Background: a 2.1 kg robot car turns on the spot by driving its sides against each other, so its four tyres scrub sideways on every turn.

What the tyre has to do, in mm:
- Run with the axle 32.5 above a dry indoor floor, at a friction of about 0.8, under 5.2 N.
- Fit a rim 26 wide with 53 lips, each 1.4 thick. Inside each lip is a 49.6 seat, 2.6 wide, then a 52 rib.
- Pass 0.138 N m without creeping on the rim, and go on and off by hand.
- Enclose a soft ring, 60 outside and 18 wide.
- Clear the car's body, which is 17 inside the wheel's middle plane.
- Look like a road car's tyre.

Yearly need: 8,000.

Grip and stretch both point to rubber. I choose natural rubber, compression moulded round a core, with four tread segments and two side plates; the cured tyre is stripped off the core.

The tyre is 65 mm across and 26 mm wide, flush with the rim, and stays 4 mm from the body. The beads have a 48 mm bore. On their 49.6 mm seats they stay stretched by 3%, which is the grip against creep. To pass the 53 mm lip they stretch by 10%, which hands can do. Whether the grip holds at 0.138 N m is to be tested.

Tread and side walls are 2.5 mm thick, but each side wall narrows to 1.5 mm at the rim's lip, where it meets the bead. The inside is 60 mm, to rest on the soft ring. The tread is crowned by 0.4 mm.

For the road-car look it has two zigzag grooves near the middle, one thin and one wide. Each shoulder has a ring groove crossed by 36 slanted cuts. At least 1.3 mm of rubber remains under the deepest of them.

CAD program (FreeCAD, mm):

```python
"""Tyre."""

from math import cos, pi, tan

import FreeCAD as App
import Part
from FreeCAD import Vector

TYRE_D, TYRE_W = 65, 26
RIM_D = 53
LIP_T = 1.4
SEAT_D = 49.6
SEAT_W = 2.6
RIB_D = 52
CROWN, SHOULDER_R = 0.4, 2.6
TYRE_WALL = 2.5
BEAD_GRIP = 0.8  # on the radius: each bead is stretched 3% onto its seat
WAVES, ZIGZAGS = 12, {1: (2.2, 1, 0.9), -1: (2, 0.7, 1.4)}  # a thin and a wide groove, by side: offset, swing, width
RING_GROOVE_Z, GROOVE_DEPTH = 7.2, 0.8
CUTS_A_WAVE, CUT_START, CUT_SWEEP, CUT_W = 3, 4, 4.6, 0.8  # slanted cuts across each shoulder

O, X, Z = Vector(0, 0, 0), Vector(1, 0, 0), Vector(0, 0, 1)


def tangent_arc(start, end, tangent):
    """An arc from start to end that leaves start along the unit vector tangent."""
    chord = end - start
    length = chord.Length
    bisector = tangent + chord * (1 / length)
    middle = start + bisector * (length / bisector.dot(bisector))
    return Part.Arc(start, middle, end).toShape()


def slot_arc(start, middle, end, width):
    """A round-ended slot along an arc, as a face square to the x axis."""
    centre = Part.Arc(start, middle, end).toShape().Curve.Center

    def across(p):
        return (p - centre).normalize() * (width / 2)

    def tip(p):
        along = X.cross(across(p))
        return p + along if along.dot(p - middle) > 0 else p - along

    a, m, b = across(start), across(middle), across(end)
    edges = [
        Part.Arc(start + a, middle + m, end + b).toShape(),
        Part.Arc(end + b, tip(end), end - b).toShape(),
        Part.Arc(end - b, middle - m, start - a).toShape(),
        Part.Arc(start - a, tip(start), start + a).toShape(),
    ]
    return Part.Face(Part.Wire(edges))


def tyre_carcass():
    """The tyre's section about z = 0, as (r, z): two beads behind the rim's lips, the side walls, and a crowned tread."""
    r, side, bead_r = TYRE_D / 2, TYRE_W / 2, SEAT_D / 2 - BEAD_GRIP
    bead_out, bead_in = side - LIP_T, side - LIP_T - SEAT_W

    shoulder = Vector(r - CROWN, 0, side - SHOULDER_R)
    crown = Part.Arc(Vector(shoulder.x, 0, -shoulder.z), Vector(r, 0, 0), shoulder).toShape()
    spoke = shoulder - crown.Curve.Center
    wall_end = Vector(r - CROWN - SHOULDER_R, 0, side)
    wall = tangent_arc(shoulder, wall_end, Vector(-spoke.z, 0, spoke.x).normalize())

    # The inside, with its two corners rounded
    radius = 1.2
    bead_end = Vector(RIB_D / 2 + 0.3, 0, bead_in)
    corner_1 = Vector(RIM_D / 2 + 1, 0, side - TYRE_WALL)
    corner_2 = Vector(r - TYRE_WALL, 0, side - TYRE_WALL)
    slope = (corner_1 - bead_end).normalize()
    setback = radius * tan(slope.getAngle(X) / 2)
    a, b = corner_1 - slope * setback, corner_1 + X * setback
    c, d = corner_2 - X * radius, corner_2 - Z * radius

    bead = Part.makePolygon([
        wall_end,
        Vector(RIM_D / 2 + 0.5, 0, side - 0.2),
        Vector(RIM_D / 2 + 0.1, 0, bead_out),
        Vector(bead_r, 0, bead_out),
        Vector(bead_r, 0, bead_in),
        bead_end,
        a,
    ])
    half = [wall] + bead.Edges + [
        tangent_arc(a, b, slope),
        Part.LineSegment(b, c).toShape(),
        tangent_arc(c, d, X),
    ]
    inside = Part.LineSegment(d, Vector(d.x, 0, -d.z)).toShape()
    other_half = [e.mirror(O, Z) for e in reversed(half)]
    return Part.Face(Part.Wire([crown] + half + [inside] + other_half))


r, wave = TYRE_D / 2, 360 / WAVES
tyre = tyre_carcass().revolve(O, Z, 360)
rings = []
for z in (RING_GROOVE_Z, -RING_GROOVE_Z):
    base = Vector(0, 0, z - CUT_W / 2)
    floor = Part.makeCylinder(r - CROWN / 2 - GROOVE_DEPTH, CUT_W, base)
    rings.append(Part.makeCylinder(r + 1, CUT_W, base).cut(floor))
tyre = tyre.cut(rings)

# One wave of the tread's grooves, repeated round the tyre
grooves = []
for side, (z, swing, width) in ZIGZAGS.items():
    sections = []
    for k in range(3):
        x0 = r - GROOVE_DEPTH + 0.2
        x1 = x0 + 2
        z0 = side * z + swing * (-1) ** k - width / 2
        z1 = z0 + width
        section = Part.makePolygon([
            Vector(x0, 0, z0), Vector(x1, 0, z0), Vector(x1, 0, z1), Vector(x0, 0, z1), Vector(x0, 0, z0),
        ])
        section.rotate(O, Z, k * wave / 2)
        sections.append(section)
    grooves.append(Part.makeLoft(sections, True, True))
    for k in range(CUTS_A_WAVE):
        start = CUT_START + 0.6 * side * cos(2 * pi * k / CUTS_A_WAVE) + 0.3
        x = r - GROOVE_DEPTH - CROWN
        slot = slot_arc(
            Vector(x, CUT_SWEEP / 2, side * start),
            Vector(x, -0.5, side * (start + TYRE_W / 2) / 2),
            Vector(x, -CUT_SWEEP / 2, side * TYRE_W / 2),
            CUT_W,
        )
        cut = slot.extrude(Vector(2, 0, 0))
        cut.rotate(O, Z, k * wave / CUTS_A_WAVE - 4)
        grooves.append(cut)

tools = []
for i in range(WAVES):
    for groove in grooves:
        tool = groove.copy()
        tool.rotate(O, Z, i * wave)
        tools.append(tool)

result = tyre.cut(tools).removeSplitter()
Part.show(result)
```
